A pressure gauge has a small 316L block that leads gas to its sensing tube. One passage is drilled 2.0 mm in diameter from the block's flat edge, and that mouth has to be closed for good.

Measured inward from the edge, a 0.6 mm cross hole opens into the passage, with its nearest side 2.9 mm deep. It feeds the sensing tube and must stay open. Nothing may stand out beyond the edge, because the gauge's case lies only 1.9 mm from it.

The gas is inert and may be high-purity, at 10 bar in service and 15 bar on test. No sealant or plastic is allowed in contact with it. Quantity is 480 a year.

Since sealant and plastic are out, the mouth is closed by metal welded to metal. A pin of 316L, the block's own steel, melts into it without a change of alloy.

It is a plain cylinder 2 mm in diameter, the size of the hole, so the weld has no gap to bridge. It needs no head, and lies flush with the edge.

The length is 2 mm. That is as long as the pin is wide, enough to sit straight while it is welded, and it stops 0.9 mm short of the cross hole.

Strength isn't in question: 15 bar on 3.1 mm² pushes with 4.7 N. The pins are turned from wire and tumbled.

The part in OpenSCAD (millimetres):

```openscad
// Block plug. Welded into the mouth of the block's long drilling.

$fn = 96;

way = 2;
plug = 2;

d = way;
z0 = 0;
z1 = plug;

module barrel(d, z0, z1) {
    translate([0, 0, min(z0, z1)])
        cylinder(d = d, h = abs(z1 - z0));
}

barrel(d, z0, z1);
```
